The lower shell of an underwater scooter's battery has to survive 0.3 MPa outside. Datum: underside z 0, y rearward. It holds fourteen 18.4 × 65 mm cells upright from z 4.6: three columns at x 0 and ±19.6, with rows at y -41.2, -21.6, -2 and 17.6, and two more at x ±9.8, y -58.2.

Eight cells vent downward (the front two, the middle column's front two, and the outer columns' rear two). Their gas must reach the space under the lid, at z 73.5, though resin is poured round the cells to z 59. A 2 mm foam mat, squeezed between floor and cells, keeps the resin off the floor there, and a venting cell blows through it. The cell holder stands on the floor through this mat, on 10.9 mm pads at x ±9.8, y -31.4, -11.8 and 7.8, and just ahead of the mat on a bar, 22 × 2.2 mm, at y -66.9. A circuit board, 60 × 62 × 1.6 mm, stands behind the cells at y 30.4. Guides in the bay touch at x ±36.85, y -73.25 and y 45.25. Two latch tongues, 11.4 mm wide, swing in at y 0 to x ±33, their tops at z 25, and carry about 22 N each. We build 10,000 a year.

I mould a deep cup in flame-retardant polycarbonate, with 2.8 mm walls and 0.75° of draft so the core comes out. Resin backs the walls up to z 59. The band above it, 14.5 mm high, sees about 0.5 × 0.3 × (14.5 / 2.8)² = 4 MPa.

The gas needs a path that resin cannot fill. The 3 mm floor has an 11 mm pocket under each of the eight cells, and 5 mm lanes join these to the rear, all 1.5 mm deep and roofed by the foam mat. There two ribs, 20 mm apart, rise to z 68.5 as the sides of a flue, for a separate strip to close. The outer wall behind the flue has no resin, and sees about 8 MPa. The floor has only foam above it. It spans 28 mm from the holder's last pads to the rear wall, where the cross lane leaves 1.5 mm near the middle, and 29 mm from the first pads to the front bar, where the slanting lanes do the same: up to about 0.25 × 0.3 × (29 / 1.5)² = 28 MPa, the highest here. Polycarbonate yields near 60 MPa, but the lanes' lower edges are drawn sharp, which multiplies the stress, so they need a radius of 0.5 mm before the tool is cut.

A dent in each side gives the latch tongue a ledge at z 25, 3.4 mm deep and backed by 2.8 mm of plastic. Thin ribs stiffen the sides between the cells, and two pairs guide the board.

CAD program (CadQuery, mm):

```python
"""Battery case. Its floor has a pocket under each cell that vents downward, and lanes from these to the flue."""

from math import radians, sin, tan
import cadquery as cq

PIN_DRAFT = 0.6
LEDGE_TOP = 25
LID_Z = 73.5
PACK_WALL = 2.8
PACK_FLOOR = 3
PACK_DRAFT = 0.75
PACK_HALF, PACK_FACE_HALF = 36.6, 21
PACK_FRONT, PACK_SHOULDER, PACK_REAR = -73, -56, 45
DENT_X, DENT_HALF, DENT_WALL = 32.6, 10, 2  # the latches turn under the top of this dent
CELL_PITCH = 19.6
CELL_ROW_Y = -41.2
NOSE_ROW_Y = round(CELL_ROW_Y - CELL_PITCH * sin(radians(60)), 1)
CELL_ROWS = [CELL_ROW_Y + k * CELL_PITCH for k in range(4)]
CELL_PAIRS = [[(column * CELL_PITCH, CELL_ROWS[row + k]) for k in (0, 1)] for column, row in ((-1, 2), (-1, 0), (1, 0), (0, 0), (0, 2), (1, 2))]
CELL_PAIRS[2:2] = [[(side * CELL_PITCH / 2, NOSE_ROW_Y) for side in (-1, 1)]]
BOARD_T = 1.6
BMS_Y = 30.4
BMS_W = 60
LOW_VENTS = [cell for pair in CELL_PAIRS[::2] for cell in pair]
LANE_W = 5
LANE_DEPTH = 1.5
VENT_POCKET_D = 11
FLUE_HALF = 10
FLUE_Y = 38.2
FLUE_TOP_Z = 68.5
RIB_DRAFT = 0.5


def slope(degrees):
    return tan(radians(degrees))


def pad(corner, opposite, tip, root, draft=PIN_DRAFT):
    """A drafted block or rib along z: from corner to corner at its tip, growing toward its root."""
    (x0, x1), (y0, y1) = (sorted(pair) for pair in zip(corner, opposite))
    g = (tip - root) * slope(draft)
    return (
        cq.Workplane("XY", origin=((x0 + x1) / 2, (y0 + y1) / 2, root))
        .rect(x1 - x0 + 2 * g, y1 - y0 + 2 * g)
        .extrude(tip - root, taper=draft)
    )


def pack_outline(inward=0.0):
    right = [(PACK_FACE_HALF, PACK_FRONT), (PACK_HALF, PACK_SHOULDER), (PACK_HALF, PACK_REAR)]
    points = [*right, *((-x, y) for x, y in right[::-1])]
    plan = cq.Wire.makePolygon([(x, y, LID_Z) for x, y in points], close=True)
    for y, radius in ((PACK_FRONT, 7), (PACK_SHOULDER, 18), (PACK_REAR, 12)):
        plan = plan.fillet2D(radius, [v for v in plan.Vertices() if abs(v.Y - y) < 0.01])
    if inward:
        plan = plan.offset2D(-inward)[0]
    return plan


def pack_room():
    """The inside of the battery case, less its ribs."""
    room = (
        cq.Workplane("XY", origin=(0, 0, LID_Z))
        .add(pack_outline(PACK_WALL))
        .toPending()
        .extrude(PACK_FLOOR - LID_Z, taper=PACK_DRAFT)
        .faces("<Z")
        .edges()
        .fillet(1)
    )
    for side in (1, -1):
        room = room.cut(pad((side * (DENT_X - DENT_WALL), -DENT_HALF - PACK_WALL), (side * 40, DENT_HALF + PACK_WALL), LEDGE_TOP + PACK_WALL, 0))
        for y in CELL_ROWS[:-1]:  # stiffeners, between the cells
            room = room.cut(pad((side * 27.2, y + CELL_PITCH / 2 - 0.5), (side * 40, y + CELL_PITCH / 2 + 0.5), FLUE_TOP_Z, 0, RIB_DRAFT))
        for y in (BMS_Y - 1.7, BMS_Y + BOARD_T + 0.7):  # guides for the protection board
            room = room.cut(pad((side * (BMS_W / 2 - 0.8), y), (side * 40, y + 1), 48, 0, RIB_DRAFT))
        room = room.cut(pad((side * FLUE_HALF, FLUE_Y), (side * (FLUE_HALF + 1), PACK_REAR), FLUE_TOP_Z, 0, RIB_DRAFT))  # sides of the flue
    return room


def floor_plane(y=0.0):
    return cq.Workplane("XY", origin=(0, y, PACK_FLOOR))


right = [(CELL_PITCH / 2, NOSE_ROW_Y), (CELL_PITCH, CELL_ROW_Y), (CELL_PITCH, BMS_Y)]
loop = [*right, *((-x, y) for x, y in right[::-1])]
case = (
    cq.Workplane("XY", origin=(0, 0, LID_Z))
    .add(pack_outline())
    .toPending()
    .extrude(-LID_Z, taper=PACK_DRAFT)
    .faces("<Z")
    .edges()
    .fillet(3)
    .cut(pack_room())
)
for side in (1, -1):
    case = case.cut(pad((side * DENT_X, -DENT_HALF), (side * 40, DENT_HALF), LEDGE_TOP, -1))

lanes = (
    floor_plane().polyline(loop).close().offset2D(LANE_W / 2).extrude(-LANE_DEPTH)
    .cut(floor_plane().polyline(loop).close().offset2D(-LANE_W / 2).extrude(-LANE_DEPTH))
)
middle_lane = floor_plane((CELL_ROWS[0] + BMS_Y) / 2).rect(LANE_W, BMS_Y - CELL_ROWS[0]).extrude(-LANE_DEPTH)
vent_pockets = floor_plane().pushPoints(LOW_VENTS).circle(VENT_POCKET_D / 2).extrude(-LANE_DEPTH)
flue_pocket = (
    floor_plane((BMS_Y + FLUE_Y + 2) / 2)
    .rect(VENT_POCKET_D, FLUE_Y + 2 - BMS_Y)
    .extrude(-LANE_DEPTH)
    .edges("|Z")
    .fillet(1)
)
case = case.cut(lanes.union(middle_lane).union(vent_pockets).union(flue_pocket))

result = case
```
